Please design the pin that ends the turn of a robot's base. It hangs from a flat iron face under the turret, 244 mm from the turning axis, and strikes a fixed steel block from either side.

Measured down from that face, the block spans 16 to 46 mm. Inside the pin's path stands a gearbox case of 220 mm radius, which it must clear. Above the face the iron is solid for 65 mm and may be machined as you like, from below only.

The block is meant to bend, not the pin. It yields at about 40 kN; allow 60 kN as it hardens, acting 30 mm below the face. A blow is rare, but the pin must come out afterwards for inspection, with hand tools. Coolant mist. We build 200 arms a year, with one pin each.

A blow of 60 kN at 30 mm bends the pin with 1.8 kN m where it enters the iron. A thread there would be the weak point. So a plain shank of 32 mm, 36 mm long and a close fit in its bore, takes the blow, and an M20 thread above it only holds the pin up. At the face the shank sees 1.8 x 10⁶ / 3,217 = 560 MPa, which mild steel can't bear, hence 42CrMo4, quenched and tempered, which yields at 650 MPa or more in bar just over 40 mm.

The iron sets the length of the shank. To hold 60 kN at 30 mm on 22 mm of bore, it would press with about 650 MPa even if the load spread along the whole bore, and ductile iron yields at about 320. The bore would be crushed and the thread drawn into the blow. At 36 mm, less the broken edges at both ends, the pressure is 310 MPa. The bend then peaks 7 mm inside the bore, at 2.0 kN m and 630 MPa, which the steel still bears. The thread ends 50 mm above the face, which leaves 9 mm of it to hold the pin up. The corner between shank and shoulder has a radius of 0.6 mm, since a sharp one could start a crack there.

The turret's designer is asked for a bore 37 mm deep, with a chamfer of 0.8 mm at its mouth to clear that radius, and above it an M20 hole, tapped to 53 mm from the face and drilled to 58. The drill's point then ends at 63 mm, within the solid 65.

The head is 40 mm in diameter, which leaves 4 mm to the gearbox case. It is 44 mm long and so meets 28 of the block's 30 mm. Its shoulder seats against the face.

Everything is round, so it is turned from bar. A relief of 16.4 mm ends the thread before the shank. An 8 mm cross hole near the shoulder takes a tommy bar. Low-strength thread lock keeps the pin from shaking loose, and still lets the bar undo it. Paint keeps off rust.

The model, in OpenSCAD:

```openscad
// Stop pin.

$fn = 96;

eps = 0.01;

PLAY = 0.05;
EDGE = 0.6;  // on turned corners
STOP_PIN_D = 40;
STOP_PIN_LENGTH = 44;
// diameter, and how far each reaches into the turret
STOP_SHANK = [32, 36];
STOP_STUD = [20, 50];
STOP_RADIUS = 0.6;  // between shank and shoulder; the lead-in of the turret's bore clears it

GROOVE_D = 16.4;
GROOVE_WIDTH = 5;
BAR_HOLE_D = 8;
BAR_HOLE_Z = -10;

// The points of an arc about centre, from one angle to another.
function arc(centre, r, from, to, steps = 24) =
    [for (i = [0:steps]) let (a = from + (to - from) * i / steps)
        centre + r * [cos(a), sin(a)]];

module pin_profile() {
    head = STOP_PIN_D / 2;
    shank = (STOP_SHANK[0] - PLAY) / 2;  // the shank takes the blow
    stud = STOP_STUD[0] / 2;
    groove_top = STOP_SHANK[1] + GROOVE_WIDTH;

    polygon(concat(
        [
            [0, -STOP_PIN_LENGTH],
            [head - EDGE, -STOP_PIN_LENGTH],
            [head, -STOP_PIN_LENGTH + EDGE],
            [head, -EDGE],
            [head - EDGE, 0]
        ],
        arc([shank + STOP_RADIUS, STOP_RADIUS], STOP_RADIUS, 270, 180),
        [
            [shank, STOP_SHANK[1] - EDGE],
            [shank - EDGE, STOP_SHANK[1]],
            [GROOVE_D / 2, STOP_SHANK[1]],
            [GROOVE_D / 2, groove_top],
            [stud, groove_top],
            [stud, STOP_STUD[1] - EDGE],
            [stud - EDGE, STOP_STUD[1]],
            [0, STOP_STUD[1]]
        ]
    ));
}

difference() {
    rotate_extrude() pin_profile();

    // for a tommy bar
    translate([0, 0, BAR_HOLE_Z])
        rotate([0, 90, 0])
            cylinder(d = BAR_HOLE_D, h = STOP_PIN_D + 2 * eps, center = true);
}
```
